Design the body that closes the rear of a jack's cylinder and holds its pumps and valves; 4,000 a year. x runs forward, z up from the floor, y from the middle.

The ram's axis is at z = 50. The cylinder (45 bore, 57 outside, 49.9 spigot ending at x = 96) and a 73 mm reservoir around it are welded on in front. Frame plates stand at y = ±72, with M12 bolts at (76, 24) and (79, 61). Pads 8 mm thick on the plates end at x = 65, from z = 16 to 82, to take the thrust. The arm's links tilt the thrust, so its line meets the pads anywhere from z = 33 to 74, highest with the jack fully raised. A 6 mm post for the ram's return spring is pressed into the body's top at x = 80, y = 0.

The release stem (M10 × 1, 3 mm seat) points 45° down and forward from (20, 131), its seat 97 mm along. Pump housings, M22 × 1.5 and M36 × 1.5, lie parallel, 26 mm below and behind it at y = ∓20, seated 82.5 mm along.

Each pump needs suction, delivery and relief valves. Pressure reaches 888 bar, or 141 kN on the bore. Keep 5 mm off the floor.

The body has to weld to the cylinder and hold 888 bar, so it is solid S355. A forging brings the sloped rear face and side wings close to shape, with 6° draft. Only the front, sides, seats and ports are then milled.

The thrust goes straight into the pads: 141 kN / 2 / (8 × 66 mm) = 134 MPa on each shoulder while it is centred, or 76 MPa with pads 14 mm thick. At full height its line runs only 8.3 mm below the pads' top, so about 16.6 mm of their height carries it. With pads 8 mm thick that is 70.5 kN / (8 × 16.6 mm) = 531 MPa, over S355's 355 MPa, and the shoulders yield at 888 bar. So the frame's designer is asked for pads 14 mm thick, with welds to suit a thrust 7 mm off the plate instead of 4 mm, and their seats here are 14.5 mm deep: 70.5 kN / (14 × 16.6 mm) = 303 MPa. The bolts only hold the block in place.

Each side has one vertical bore from the top for suction and delivery balls, and another for the relief valve. A cross gallery joins them. Passages are mostly 4 mm and straight, so a jig can guide every drill from outside. The suction seat is drilled from below, only 26 mm deep. Open drill mouths are tapped for plugs, except the return passage's, which takes a pressed one.

A 6 mm collar on the front carries the cylinder's weld away from the reservoir ports, which open just outside it. The pump ports are cut square to their 45° axis, so the housings seal flat.

CAD program (FreeCAD, mm):

```python
"""Valve block."""

from math import cos, radians, sin, sqrt, tan

import FreeCAD as App
import Part
from FreeCAD import Vector

SIDES = (-1, 1)  # right, left
POINT = tan(radians(31))  # length of a drill's point over its radius
PLATE_Y = 72
TOP = 153
YOKE = (20, 131)
BLOCK_BOLTS = [(76, 24), (79, 61)]
THRUST_X = (43, 65)
THRUST_T = 14  # at full height only the top 16.6 mm of the pads carries the thrust, so pads this thick are asked for
RAM_Z = 50
BLOCK_X, BLOCK_Z, WING_X, HUMP_Y, STEP_X, CHIN_Z, PARTING_X = (30, 98), (9, 100), 62, 46, 73, 43, 90
CYLINDER_D, RECESS_D, RECESS_H, COLLAR_H = 57, 50, 2, 6  # the collar keeps the cylinder's weld away from the ports
TANK_PORT = 32.5  # radius of the ports into the reservoir
PUMP_TILT, PUMP_V, PUMP_Y, FACE_U, FLOOR_U = 45, 26, 20, 67, 82.5
SMALL = dict(thread=22, spot=32)
LARGE = dict(thread=36, spot=46)
VALVE_X, RELIEF_Y, GALLERY_Z, OUTLET_Z, SPILL_Z, RETURN_X, POST_X, POST_D, PASSAGE = 86, 38, 42, 53, 53, 88, 80, 6, 4
SUCTION, DELIVERY, COVER = (34, PASSAGE, 5), (49, 6.5, 8), (72, 9, 10)
OVERLOAD, UNLOADER, RELIEF_BORE, RELIEF_MOUTH = (48, 2, 3), (48, PASSAGE, 5.5), 12.5, 15
GALLERY_PLUG, INLET_PLUG = (PLATE_Y - 15, PASSAGE, 6), (-21, PASSAGE, 6)  # the inlet's plug faces down, and its height counts that way
SEAT_U, SEAT_D, STEM_SEAL = 97, 3, 14
STEM_FLOOR_U = 79  # the seal's bore ends clear of the stem's shoulder, so that the needle can follow its seat as that beds in
PUMPS = App.Placement(Vector(YOKE[0], 0, YOKE[1]), App.Rotation(Vector(0, 1, 0), -PUMP_TILT))


def on_pumps(u, v=0, y=0):
    return PUMPS.multVec(Vector(-v, y, -u))


def corners(steps):
    """(r, z) along a row of steps: (diameter, length), or (first diameter, last diameter, length) for a cone."""
    points, z = [], 0
    for *d, length in steps:
        points += [(d[0] / 2, z), (d[-1] / 2, z + length)]
        z += length
    return list(dict.fromkeys(points))


def turned(steps):
    """A round piece from z = 0 up."""
    outside = corners(steps)
    section = list(dict.fromkeys([(0, 0), *outside, (0, outside[-1][1])]))
    points = [Vector(r, 0, z) for r, z in section]
    face = Part.Face(Part.makePolygon(points + points[:1]))
    return face.revolve(Vector(0, 0, 0), Vector(0, 0, 1), 360)


def hole(at, along, d, depth, tap=None, tap_depth=0, countersink=None, flat=False):
    """A drilled hole; depth is that of its full diameter."""
    sunk = (countersink - d) / 2 if countersink else 0
    steps = [(countersink, d, sunk), (tap, tap_depth), (d, depth - tap_depth - sunk), (d, 0, 0 if flat else d / 2 * POINT)]
    drilled = turned([s for s in steps if s[-1]])
    drilled.Placement = App.Placement(Vector(at), App.Rotation(Vector(0, 0, -1), Vector(0, 1, 0), Vector(along), "ZYX"))
    return drilled


def block_forging():
    draft, (x0, front), (z0, z1) = tan(radians(6)), BLOCK_X, BLOCK_Z
    slope = on_pumps(FACE_U - 1)
    z_at = lambda x: slope.z + (x - slope.x) / tan(radians(90 - PUMP_TILT))
    lean = lambda x: abs(x - PARTING_X) * draft
    outline = [(x0, CHIN_Z), (WING_X - 5, z0 + lean(WING_X - 5)), (PARTING_X, z0), (front, z0 + lean(front)),
               (front, z1 - lean(front)), (PARTING_X, z1), (STEP_X, z1 - lean(STEP_X)), (STEP_X, z_at(STEP_X)), (x0, z_at(x0))]
    points = [Vector(x, -2 * PLATE_Y, z) for x, z in outline]
    side = Part.Face(Part.makePolygon(points + points[:1])).extrude(Vector(0, 4 * PLATE_Y, 0))
    side = side.makeFillet(3, [e for e in side.Edges
                               if abs(e.tangentAt(e.FirstParameter).y) > 0.99 and e.CenterOfMass.x < PARTING_X - 0.01])

    half = [(x0 - 1, HUMP_Y), (WING_X, HUMP_Y + (WING_X - x0) * draft), (WING_X, PLATE_Y), (front + 1, PLATE_Y)]
    points = [Vector(x, -y, 0) for x, y in half] + [Vector(x, y, 0) for x, y in half[::-1]]
    plan = Part.Face(Part.makePolygon(points + points[:1])).extrude(Vector(0, 0, z1 + 1))
    plan = plan.makeFillet(4, [e for e in plan.Edges
                               if abs(e.tangentAt(e.FirstParameter).z) > 0.99
                               and abs(e.CenterOfMass.x - WING_X) < 0.01 and abs(e.CenterOfMass.y) < PLATE_Y - 1])
    return side.common(plan)


def block_holes():
    """The block's holes: those of the front recess, those bored along the pumps' axis, and those drilled through a jig."""
    front, (bottom, top), up, down, back = BLOCK_X[1], BLOCK_Z, (0, 0, 1), (0, 0, -1), (-1, 0, 0)
    inward = (sin(radians(PUMP_TILT)), 0, -cos(radians(PUMP_TILT)))
    to_seat = lambda seat, d, face=top: face - seat[0] - (d - seat[1]) / 2 * POINT
    inlet_z, spill_y = RAM_Z - sqrt(TANK_PORT ** 2 - PUMP_Y ** 2), sqrt(TANK_PORT ** 2 - (SPILL_Z - RAM_Z) ** 2)
    holes = dict(pumps=[], jig=[], front=[hole((front + COLLAR_H, 0, RAM_Z), back, RECESS_D, COLLAR_H + RECESS_H, flat=True),
                                          hole((front + COLLAR_H, 0, RAM_Z + 12), back, 12, COLLAR_H + RECESS_H + 1.5, flat=True)])  # leads past the ram's nose to the release
    for s, pump, relief in zip(SIDES, (SMALL, LARGE), (OVERLOAD, UNLOADER)):
        y, floor = s * PUMP_Y, on_pumps(FLOOR_U, PUMP_V, s * PUMP_Y)
        holes["pumps"] += [hole(on_pumps(FACE_U - 2, PUMP_V, y), inward, pump["spot"], 2, flat=True),
                           hole(on_pumps(FACE_U, PUMP_V, y), inward, pump["thread"] - 1.5, FLOOR_U - FACE_U, flat=True, tap=pump["thread"], tap_depth=12.5)]
        feed = Vector(VALVE_X, y, GALLERY_Z) - floor
        feed_dir = Vector(feed).normalize()
        holes["jig"] += [
            hole((VALVE_X, y, top), down, 10.2, to_seat(COVER, 10.2), tap=12, tap_depth=24),  # check stack
            hole((VALVE_X, y, top), down, COVER[1], to_seat(DELIVERY, COVER[1])),
            hole((VALVE_X, y, top), down, DELIVERY[1], to_seat(SUCTION, DELIVERY[1])),
            hole((VALVE_X, y, bottom), up, 6.8, to_seat(INLET_PLUG, 6.8, -bottom), tap=8, tap_depth=9),  # the suction seat is drilled the short way, from below
            hole((VALVE_X, y, bottom), up, PASSAGE, SUCTION[0] + 1 - bottom),
            hole((front, y, inlet_z), back, PASSAGE, front - VALVE_X),  # from the reservoir
            hole(floor - feed_dir * 2, feed_dir, PASSAGE, feed.Length + 2),  # to and from the pump
            hole((front, y, OUTLET_Z), back, PASSAGE, front - VALVE_X),  # to the cylinder
            hole((VALVE_X, s * RELIEF_Y, top), down, RELIEF_MOUTH, 8.5, countersink=18),  # relief valve
            hole((VALVE_X, s * RELIEF_Y, top), down, RELIEF_BORE, to_seat(relief, RELIEF_BORE), tap=14, tap_depth=27),
            hole((VALVE_X, s * RELIEF_Y, relief[0] + 4), down, relief[1], relief[0] + 4 - GALLERY_Z),
            hole((front, s * spill_y, SPILL_Z), back, PASSAGE, front - VALVE_X),  # its spill to the reservoir
            hole((VALVE_X, s * PLATE_Y, GALLERY_Z), (0, -s, 0), 6.8, to_seat(GALLERY_PLUG, 6.8, PLATE_Y), tap=8, tap_depth=12),  # gallery between the two
            hole((VALVE_X, s * PLATE_Y, GALLERY_Z), (0, -s, 0), PASSAGE, PLATE_Y - PUMP_Y),
            *[hole((x, s * PLATE_Y, z), (0, -s, 0), 10.2, 23, tap=12, tap_depth=20) for x, z in BLOCK_BOLTS]]
    holes["pumps"] += [hole(on_pumps(FACE_U - 8), inward, STEM_SEAL + 4, 8, flat=True),
                       hole(on_pumps(FACE_U), inward, STEM_SEAL, STEM_FLOOR_U - FACE_U, flat=True, countersink=STEM_SEAL + 2)]
    holes["jig"] += [
        hole((RETURN_X, 0, top), down, PASSAGE, top - 67),  # from the release valve back to the reservoir
        hole((front, 0, RAM_Z + TANK_PORT), back, PASSAGE, front - RETURN_X),
        hole(on_pumps(STEM_FLOOR_U), inward, 9, SEAT_U - STEM_FLOOR_U - (9 - SEAT_D) / 2 * POINT, tap=10, tap_depth=13),  # release valve
        hole(on_pumps(STEM_FLOOR_U), inward, SEAT_D, 33),
        hole((POST_X, 0, top), down, POST_D, 11.5)]
    return holes


collar = Part.makeCylinder(CYLINDER_D / 2, COLLAR_H, Vector(BLOCK_X[1], 0, RAM_Z), Vector(1, 0, 0))
thrust_seats = [  # seats for the thrust pads
    Part.makeBox(2 * THRUST_X[1], 2 * THRUST_T + 1, 3 * TOP,
                 Vector(-THRUST_X[1], s * PLATE_Y - THRUST_T - 0.5, -1.5 * TOP))
    for s in SIDES
]

block = block_forging().fuse(collar)
for seat in thrust_seats:
    block = block.cut(seat)
for holes in block_holes().values():
    for drilled in holes:
        block = block.cut(drilled)

result = block.removeSplitter()
Part.show(result)
```
